The upper thigh cuff of a knee exoskeleton is a hard plastic shell, and it needs a lining.

Heights are from the knee axis; angles run round the leg from its outer side toward the front. The shell's inside is a cylinder of 86 mm radius, and the thigh in it is about 162 mm across. The shell ends at height 308. A window in its side reaches up to 241. Strap slots, whose edges toward the lining lie at −21.7° and 149.7°, must stay open. Between heights 246 and 286 the inside has wells with rivet caps, out to 147°, and these must not touch the leg.

At peak torque the cuff presses with up to 130 N. The lining gets sweaty and will be replaced. One shape should serve left and right legs. 200 a year.

A cylinder unrolls flat, so the lining is a plain rectangle cut from 5 mm foam sheet and bent into the shell. It fills the gap between the 86 mm radius and the thigh. It is stuck in and can be peeled out. A rectangle has no hand, so both legs share it.

Along the leg it is 64 mm wide, from height 243 to 307. That leaves 2 mm to the window and 1 mm to the shell's edge, and covers all the rivet wells. Round the leg it runs from −20.3° to 148.3°, about 246 mm along its middle, and stops 2 mm short of each strap slot so that the webbing does not rub it.

Pressure stays gentle. 130 N over a projected 64 × 162 mm is about 13 kPa on average. The edges will see more, which a trial on wearers has to show.

CAD program (build123d, mm):

```python
"""High thigh pad, bent as it lies in the shell. The origin is on the shell's axis at height 275, the pad's middle; x points outward, y forward and z along the leg."""

import math
from build123d import *

SHELL_BACK = -32
SLOT_BAR = 10
SLOT_W = 5.5
PAD_T = 5
HIGH_BAND = (224, 308, 22, 86, 160)
HIGH_PAD = (275, 64)


def polar(r, angle):
    return r * math.cos(math.radians(angle)), r * math.sin(math.radians(angle))


def band(start, heading, moves, t):
    """The section of a strip t thick. Its middle line is a row of straights (a length) and bends (radius, degrees to the left)."""
    spot, sides = Vector(*start), ([], [])
    beside = lambda p, h, way: p + Vector(*polar(way * t / 2, h + 90))
    ends = [Edge.make_line(beside(spot, heading, 1), beside(spot, heading, -1))]
    for move in moves:
        if isinstance(move, tuple):
            radius, turn = move
            centre = spot + Vector(*polar(math.copysign(radius, turn), heading + 90))
            stops = [(centre + (spot - centre).rotate(Axis.Z, f * turn), heading + f * turn) for f in (0, 0.5, 1)]
        else:
            stops = [(spot, heading), (spot + Vector(*polar(move, heading)), heading)]
        for side, way in zip(sides, (1, -1)):
            points = [beside(p, h, way) for p, h in stops]
            side.append(Edge.make_line(*points) if len(points) == 2 else Edge.make_three_point_arc(*points))
        spot, heading = stops[-1]
    ends.append(Edge.make_line(beside(spot, heading, 1), beside(spot, heading, -1)))
    return Face(Wire([*ends, *sides[0], *sides[1]]))


def slot_angles(cuff):
    """Where a strap turns round the bars at both ends of a shell."""
    bar = math.degrees(SLOT_BAR / cuff[3])
    return SHELL_BACK + bar, cuff[4] - bar


def pad_path(cuff):
    first, last = slot_angles(cuff)
    radius, spare = cuff[3] - PAD_T / 2, math.degrees((SLOT_W + 2) / cuff[3])
    return polar(radius, first + spare), first + spare + 90, [(radius, last - first - 2 * spare)]


cuff = HIGH_BAND
pad = HIGH_PAD

with BuildPart() as liner:
    extrude(band(*pad_path(cuff), PAD_T), pad[1] / 2, both=True)

result = liner.part
```
